Datum: middle of the power supply's rear lower edge; x across, y rearward, z up. Millimetres.

- Closes the top and both sides of a mains power supply, so that no finger reaches live parts, and is earthed through its screws.
- The base has its own rear and front faces, at y = 0 and -140. Its sides end at x = ±74.24 and its top at z = 85.24.
- The finished supply must keep to the PS/2 envelope, 150 wide, 86 high and 140 long, apart from screw heads.
- M3 threads in the base: both sides at y = -50 and -108, z = 9; top at x = -41, y = -8 and at x = -3.5, y = -132.
- The supply stands on its base, not on this part.
- Air enters and leaves through the base's two faces.
- Case air up to 58 °C; 200 a year.

Between the base and the PS/2 envelope there is 0.76 mm on each side and on top, so the lid is 0.76 mm sheet. Galvanised DX51D needs no paint, which would use up that room and insulate the earth contact under the screws.

One U does it: laser cut, then two folds. It is 150 mm wide outside and 140 mm long, so it covers the edges of both faces. The legs end 1 mm above the base's underside, which keeps the supply standing on its base.

There are no vents. The air runs from face to face, and closed sides leave no way to the mains parts. Six 3.4 mm holes give the M3 screws 0.2 mm of play all round. The two at the top tie the lid to the rear and front faces, which would otherwise stand free at their upper edges.

The model, in CadQuery:

```python
"""Supply lid."""

import cadquery as cq

BEND_R = 1.0  # inside radius
THIN = 0.76  # sheet thickness
M3_CLEAR = 3.4
PSU_W, PSU_H, PSU_D = 150, 86, 140
PSU_LID_SCREWS = (-108, -50)
PSU_LID_SCREW_Z = 9
PSU_LID_FOOT = 1
PSU_TABS = [(-41, 0, -1), (-3.5, -PSU_D, 1)]
PSU_TAB_SCREW = 8


def block(width, top, radius):
    """Block from the lid's foot up to top, with its upper long edges rounded."""
    return (
        cq.Workplane("XY", origin=(0, -PSU_D, PSU_LID_FOOT))
        .box(width, PSU_D, top - PSU_LID_FOOT, centered=(True, False, False))
        .faces(">Z")
        .edges("|Y")
        .fillet(radius)
    )


lid = block(PSU_W, PSU_H, BEND_R + THIN).cut(block(PSU_W - 2 * THIN, PSU_H - THIN, BEND_R))

side_holes = (
    cq.Workplane("YZ")
    .pushPoints([(y, PSU_LID_SCREW_Z) for y in PSU_LID_SCREWS])
    .circle(M3_CLEAR / 2)
    .extrude(PSU_W, both=True)
)
tab_holes = (
    cq.Workplane("XY", origin=(0, 0, PSU_H))
    .pushPoints([(x, y + way * PSU_TAB_SCREW) for x, y, way in PSU_TABS])
    .circle(M3_CLEAR / 2)
    .extrude(5 * THIN, both=True)
)

result = lid.cut(side_holes).cut(tab_holes)
```
